Splashes and acid fumes under a wet bench must be kept out of the hood at each end of a pump, at the joint between its cast rim and a plastic cover that is removed for service. Centred on the pump's axis, the rim is an upright, round-ended ring, 191 x 59 mm outside and 4 mm wide, with 8 mm bosses for M4 screws at 25 mm to either side by 35 mm above and below, and at 91 mm straight above and below; the cover's edge measures 195 x 63 mm outside and 187 x 55 mm inside, and the screws bring it to 1 mm from the rim. There is no pressure in the hood, but 10 mm bolt heads, 75 mm above and below the axis, move in and out through the joint's plane, and 1,200 joints are made a year.

Six small screws and a thin plastic cover can't press hard, so the seal is soft: closed-cell EPDM foam, which gives way easily and doesn't soak up liquid. One stroke of a steel-rule die cuts outline, window and holes, so the ring has no joint to leak.

- **Thickness:** 1.5 mm, squeezed to 1 mm. That third takes up unevenness in the cast rim and the moulded cover.
- **Band:** 193 x 61 mm outside and 183 x 51 mm inside, so 5 mm wide. It covers the whole rim and passes it by 1 mm, yet stays 1 mm inside the cover's edge.
- **Screw eyes:** 11 mm across round 4.5 mm holes, which leaves 3.25 mm of foam all round each screw. The eyes blend into the band with 2 mm radii.
- **Window:** the top and bottom eyes end 85.5 mm from the axis, 5.5 mm clear of the moving bolt heads.

The part in FreeCAD (millimetres):

```python
"""Cover gasket."""

import math

import FreeCAD as App
import Part
from FreeCAD import Vector

HOOD_W = 59
HOOD_H = 191
HOOD_WALL = 4
SCREW_INSET = 4.5
SCREW_Y = 35
GASKET_T = 1.5
GASKET_LIP = 1
GASKET_EYE_D = 11
CLEARANCE = {4: 4.5, 6: 6.6, 8: 9, 10: 10.5}
SIDE_SCREWS = [(s * (HOOD_W / 2 - SCREW_INSET), y) for s in (-1, 1) for y in (-SCREW_Y, SCREW_Y)]
END_SCREWS = [(0, s * (HOOD_H / 2 - SCREW_INSET)) for s in (-1, 1)]
COVER_PLACES = SIDE_SCREWS + END_SCREWS


def slot(height, width, thickness):
    """Upright slot plate, centred on the origin, from z = 0 up."""
    r = width / 2
    c = height / 2 - r
    edges = [
        Part.LineSegment(Vector(r, -c, 0), Vector(r, c, 0)).toShape(),
        Part.Arc(Vector(r, c, 0), Vector(0, c + r, 0), Vector(-r, c, 0)).toShape(),
        Part.LineSegment(Vector(-r, c, 0), Vector(-r, -c, 0)).toShape(),
        Part.Arc(Vector(-r, -c, 0), Vector(0, -c - r, 0), Vector(r, -c, 0)).toShape(),
    ]
    return Part.Face(Part.Wire(edges)).extrude(Vector(0, 0, thickness))


def rounds(d, z0, z1, at):
    """Cylinders from z0 to z1, with their seams facing away from the origin."""
    cylinders = []
    for x, y in at:
        cylinder = Part.makeCylinder(d / 2, z1 - z0, Vector(x, y, z0))
        cylinder.rotate(Vector(x, y, 0), Vector(0, 0, 1), math.degrees(math.atan2(y, x)))
        cylinders.append(cylinder)
    return cylinders


def on_eye(edge):
    """True for an upright edge on the rim of a screw eye."""
    box = edge.BoundBox
    if len(edge.Vertexes) != 2 or box.XLength > 0.01 or box.YLength > 0.01:
        return False
    p = edge.CenterOfMass
    return any(abs(math.hypot(p.x - x, p.y - y) - GASKET_EYE_D / 2) < 0.001 for x, y in COVER_PLACES)


gasket = slot(HOOD_H + 2 * GASKET_LIP, HOOD_W + 2 * GASKET_LIP, GASKET_T)

window = slot(HOOD_H - 2 * HOOD_WALL, HOOD_W - 2 * HOOD_WALL, GASKET_T)
window = window.cut(rounds(GASKET_EYE_D, 0, GASKET_T, COVER_PLACES))
window = window.Solids[0]
window = window.makeFillet(2, [e for e in window.Edges if on_eye(e)])

gasket = gasket.cut(window)
gasket = gasket.cut(rounds(CLEARANCE[4], 0, GASKET_T, COVER_PLACES))

result = gasket
Part.show(result)
```
